Inside a junction box on a robot's elbow, two small sockets need a mount, so that a fitter can unplug the wrist's leads by hand. The sockets snap into 1.5 mm sheet through cut-outs of 10 × 19 mm and 9 × 16 mm, reach 8 mm behind it, and take plugs 11 and 10 mm wide that need up to 40 N to push home. Two bosses with M4 threads, 12 mm across and 42 mm apart, carry the mount; from the line between them the free room is 57 mm wide and reaches 33 mm up, while a 24 mm bundle of leads passes with its centre 20 mm below. The box is closed and dry; 400 mounts are needed each year.

The sockets' snap hooks decide the sheet, 1.52 mm DC01. It is laser-cut flat and zinc-plated, since cut edges would rust if left bare.

Both screws sit near the lower edge, and the plate stands up from them like a small panel. It is 54 × 37 mm, which fits the room with a little to spare. Below the screws it reaches only 6 mm, so it stays clear of the bundle, whose top is 8 mm below their line.

The sockets' centres are 17 mm above the screws and 26 mm apart. That leaves about 15 mm between the plugs for fingertips, and the screw heads stay free with the plugs in.

Pushing a plug home with 40 N bends the plate over the bosses' upper edges, 6 mm above the screws, by 40 × 11 = 440 N mm. Even if one boss takes it all, on a strip just 12 mm wide, that is about 95 MPa. DC01 yields at 140 MPa or more, so no folded edge is needed.

CAD program (CadQuery, mm):

```python
"""Junction plate, lying flat: y is up, and z = 0 rests on the bosses.

x and y count from the elbow's axis, so the middle between the screws is at (160, 154).
"""

import cadquery as cq

ELBOW_Z = 165  # height of the forearm's axis over the elbow's
CLEAR = {4: 4.5}

JUNCTION_PLATE_HOLES = [(x, ELBOW_Z - 11) for x in (139, 181)]
PLUG_PLATE_T = 1.52

# each connector's place on the plate and its cut-out
JUNCTION_CONNECTORS = {
    "Wrist power": ((147, ELBOW_Z + 6), (10, 19)),
    "Wrist encoder": ((173, ELBOW_Z + 6), (9, 16)),
}

plate = (
    cq.Workplane("XY", origin=(133, ELBOW_Z - 17, 0))
    .box(187 - 133, 20 + 17, PLUG_PLATE_T, centered=False)
    .edges("|Z")
    .fillet(5)
)

# socket windows
for (x, y), (w, h) in JUNCTION_CONNECTORS.values():
    window = (
        cq.Workplane("XY", origin=(x, y, 0))
        .box(w, h, PLUG_PLATE_T, centered=(True, True, False))
        .edges("|Z")
        .fillet(0.5)
    )
    plate = plate.cut(window)

# screw holes
screw_holes = (
    cq.Workplane("XY")
    .pushPoints(JUNCTION_PLATE_HOLES)
    .circle(CLEAR[4] / 2)
    .extrude(PLUG_PLATE_T)
)

result = plate.cut(screw_holes)
```
